A servo motor hangs upright in a robot's base and drives the turntable by belt. Design what holds it and lets a fitter set the belt from a window in front.

Datum: motor axis and mounting face; z up, window toward -y. The motor is 60 square with corners rounded to 6, below the face, with a 50 mm pilot 2.5 high and four M5 on a 70 circle. The belt pulls with 400 N toward +y, 10.5 above the face. The driven pulley turns 49.1 away; its screw heads sweep a 41 mm circle from z 2 to 5, and the pulleys begin at z 5.

The base offers two M4 threads facing the window at x ±35, z -10, in seats at y -23.5. Shim packs 1.5 thick go on those seats. Screws of the window's plate, at x ±34.5, and the base's metal round them occupy the space in front above z -2.5, outward from x ±30.8; below that, the pockets of the seats reach out to x ±40. The window's plate closes the front at y -35.4. Indoors, dry; 1,500 a year.

The fixing points lie 10 mm below the motor's face and right beside the case. A bent sheet fails here: its inside radius would foul the motor's square front edge, which is only 0.5 mm from the part. So I cast it in steel by lost wax, with a sharp inner corner, and mill the motor's face, the backs of the ears and the seats of the screw heads. Zinc plating keeps rust off.

The plate is 5 mm thick, up to the pulleys, with M5 threads right through. Its rim is cut open over 38 mm toward the driven pulley; a closed rim at 29.5 mm would reach the screw heads at 28.6.

A 3.5 mm apron drops in front of the motor and carries two ears, 14 mm high, with 5 mm of steel under the screw heads. The belt pulls the ears onto the shims, so its own tension seats them. The screws hold against the tipping moment, 400 N x 20.5 mm = 8.2 N m.

CAD program (FreeCAD, mm):

```python
"""J1 motor plate."""

import math

import FreeCAD as App
import Part
from FreeCAD import Vector

CLEAR = {3: 3.4, 4: 4.5, 5: 5.5, 6: 6.6}
HEAD = {3: 5.5, 4: 7, 5: 8.5, 6: 10}  # ISO 4762
X, Y, Z = Vector(1, 0, 0), Vector(0, 1, 0), Vector(0, 0, 1)


def polar(r, angle, centre=(0, 0)):
    return centre[0] + r * math.cos(math.radians(angle)), centre[1] + r * math.sin(math.radians(angle))


def bolt_circle(d, count, start=0, centre=(0, 0)):
    return [polar(d / 2, start + 360 * k / count, centre) for k in range(count)]


def paired(*points):
    """Each point and its mirror image across the second axis."""
    return [(side * u, v) for u, v in points for side in (-1, 1)]


def rounded_box(low, high, axis, r):
    """A box between two corners, its edges along the axis rounded."""
    size = high - low
    box = Part.makeBox(size.x, size.y, size.z, low)
    edges = [e for e in box.Edges if abs(e.tangentAt(e.FirstParameter).dot(axis)) > 0.99]
    return box.makeFillet(r, edges)


MOTOR_FRAME, MOTOR_PILOT, MOTOR_PCD, MOTOR_SCREW, MOTOR_HOLES = 60, 50, 70, 5, 4
HEAVY_PLATE = 5
J1_EAR = (9, 14, 5)
J1_EAR_DROP = 10
J1_APRON, J1_MOTOR_PLAY, J1_ROOM_R = 3.5, 0.5, 6
J1_PLATE_HALF, J1_PLATE_MOUTH = 29.5, 38
J1_ROOM, J1_EAR_BACK = MOTOR_FRAME / 2 + J1_MOTOR_PLAY, J1_EAR[2] - MOTOR_FRAME / 2
J1_APRON_FRONT, J1_EARS = -J1_ROOM - J1_APRON, paired((35, -J1_EAR_DROP))
J1_EAR_TOP, J1_EAR_BOTTOM = (side * J1_EAR[1] / 2 - J1_EAR_DROP for side in (1, -1))


def j1_motor_room():
    return rounded_box(
        Vector(-J1_ROOM, -J1_ROOM, J1_EAR_BOTTOM - 1),
        Vector(J1_ROOM, J1_ROOM + J1_ROOM_R, 0),
        Z, J1_ROOM_R)


def j1_plate_blank():
    height = HEAVY_PLATE - J1_EAR_BOTTOM
    plate = rounded_box(
        Vector(-J1_PLATE_HALF, J1_APRON_FRONT, J1_EAR_BOTTOM),
        Vector(J1_PLATE_HALF, J1_PLATE_HALF, HEAVY_PLATE),
        Z, 1)
    pilot = Part.makeCylinder((MOTOR_PILOT + J1_MOTOR_PLAY) / 2, height + 2, Vector(0, 0, J1_EAR_BOTTOM - 1))
    mouth = Part.makeBox(J1_PLATE_MOUTH, J1_ROOM, height + 2, Vector(-J1_PLATE_MOUTH / 2, 0, J1_EAR_BOTTOM - 1))  # open toward the driven pulley
    plate = plate.cut(pilot).cut(mouth)

    half = 35 + J1_EAR[0] / 2
    ears = rounded_box(
        Vector(-half, J1_APRON_FRONT, J1_EAR_BOTTOM),
        Vector(half, J1_EAR_BACK, J1_EAR_TOP),
        Y, J1_EAR[0] / 2)
    return plate.fuse(ears).removeSplitter().cut(j1_motor_room())


piece = j1_plate_blank()

# motor screws
for x, y in bolt_circle(MOTOR_PCD, MOTOR_HOLES, 45):
    piece = piece.cut(Part.makeCylinder(MOTOR_SCREW / 2, HEAVY_PLATE + 2, Vector(x, y, -1)))

# screw heads and screw holes
seat = J1_EAR_BACK - J1_EAR[2]
for x, z in J1_EARS:
    piece = piece.cut(Part.makeCylinder((HEAD[4] + 0.5) / 2, seat - J1_APRON_FRONT, Vector(x, J1_APRON_FRONT, z), Y))
    piece = piece.cut(Part.makeCylinder(CLEAR[4] / 2, J1_EAR[2] + 1, Vector(x, seat - 0.5, z), Y))

result = piece.removeSplitter()
Part.show(result)
```
